- Job: in a water monitor's swivel, keep the turning metal parts from rubbing at the end away from the ball row.
- Datum: a shoulder on the inner part, 95.5 mm across. Beyond it lies a seat 90 mm across and 16 mm long, open at its end.
- Around it: an aluminium bore of 96.2 mm that ends 17 mm past the datum.
- Motion: up to 180 degrees, at 24 degrees a second.
- Load: the jet tips the joint by up to 600 N m. The ball row, 60 mm away, should carry most of it; alone, the bush would see 10 kN.
- The parts shift 0.2 mm endwise either way.
- Always wet, no grease, -20 to +40 °C.
- 80 a year.

Wet, ungreased and slow running points to PTFE, which neither rusts nor swells in water. A plain ring turned from hollow bar slips over the seat's open end.

Heat sets the fit. PTFE grows about 100 millionths per kelvin more than aluminium, so from 20 to 40 °C a 96 mm ring takes up 96 × 0.0001 × 20 = 0.2 mm. I make it 95.9 mm outside, with 0.3 mm of play in the bore, so it still turns when hot. Inside it is 90.15 mm. In frost it closes on the seat and goes on running in the bore.

The length is 16 mm in a 17 mm space, which leaves room for the endwise shift. Both ends have 0.6 mm chamfers for entry.

If the bush took the whole 10 kN, it would see about 7 MPa. Plain PTFE creeps near that, so its true share must be measured.

The model, in FreeCAD:

```python
"""Swivel bush."""

import FreeCAD as App
import Part
from FreeCAD import Vector


def tube(outer, inner, length, edge):
    body = Part.makeCylinder(outer / 2, length).cut(Part.makeCylinder(inner / 2, length))
    rims = [e for e in body.Edges if isinstance(e.Curve, Part.Circle)]
    return body.makeChamfer(edge, rims)


NOSE_BORE = 96.2
BUSH_SEAT, BUSH_SLIP, BUSH_PLAY = 90, 0.15, 0.3  # the PTFE band slips onto the spigot and runs in the housing, where it loses 0.2 of its play at 40 C

result = tube(NOSE_BORE - BUSH_PLAY, BUSH_SEAT + BUSH_SLIP, 16, 0.6)
Part.show(result)
```
